A capacitive sensor measures a moving platform against a fixed probe. This part is the sensor's moving plate. Distances run from its sensing face, toward the platform.
- Opposite: a round electrode, 12 mm across, 0.25 mm away at mid-travel. The platform also shifts sideways, by up to 0.16 mm, and the reading must not change with that.
- Behind: an alumina washer, 10 mm outside, 5.3 mm bore, 1 mm thick, front face at 1.5 mm. The plate is bonded to it and must be centred by it.
- Around: an earthed pocket 15 mm wide, which it must not touch.
- Fitting: through a 14.2 mm bore in the frame.
- A thin coaxial lead is bonded to its rim.
- 100 a year, for dry laboratory air.

The plate has to overlap the electrode wherever the platform goes. At 13.2 mm across it reaches 0.6 mm past the 12 mm electrode all round. The sideways shift uses 0.16 mm of that, so the electrode always faces solid metal. It still passes the 14.2 mm bore with 0.5 mm to spare, and keeps 0.9 mm of air to the earthed pocket.

It is turned from 7075-T6, which conducts well and adds little to the moving mass. The disc is 1.5 mm thick, so its face comes to the right place on the washer. That also leaves a rim high enough for the lead.

A pilot on the back, 5.25 mm across and 0.5 mm long, centres it in the washer's bore with a thin film of adhesive. Only ceramic and thin films of adhesive lie between plate and platform, so no plastic spacer can creep and shift the reading.

CAD program (OpenSCAD, mm):

```openscad
// Target.

$fn = 96;

MOUTH = 0.3;  // lead-in chamfer at the pilot's end
ALUMINA_BORE = 5.3;
PILOT_L = 0.5;
GLUE = 0.05;
TARGET_D = 13.2;
TARGET_T = 1.5;

pilot_r = (ALUMINA_BORE - GLUE) / 2;

rotate_extrude()
    polygon([
        [0, 0],
        [TARGET_D / 2, 0],
        [TARGET_D / 2, TARGET_T],
        [pilot_r, TARGET_T],
        [pilot_r, TARGET_T + PILOT_L - MOUTH],
        [pilot_r - MOUTH, TARGET_T + PILOT_L],
        [0, TARGET_T + PILOT_L]
    ]);
```
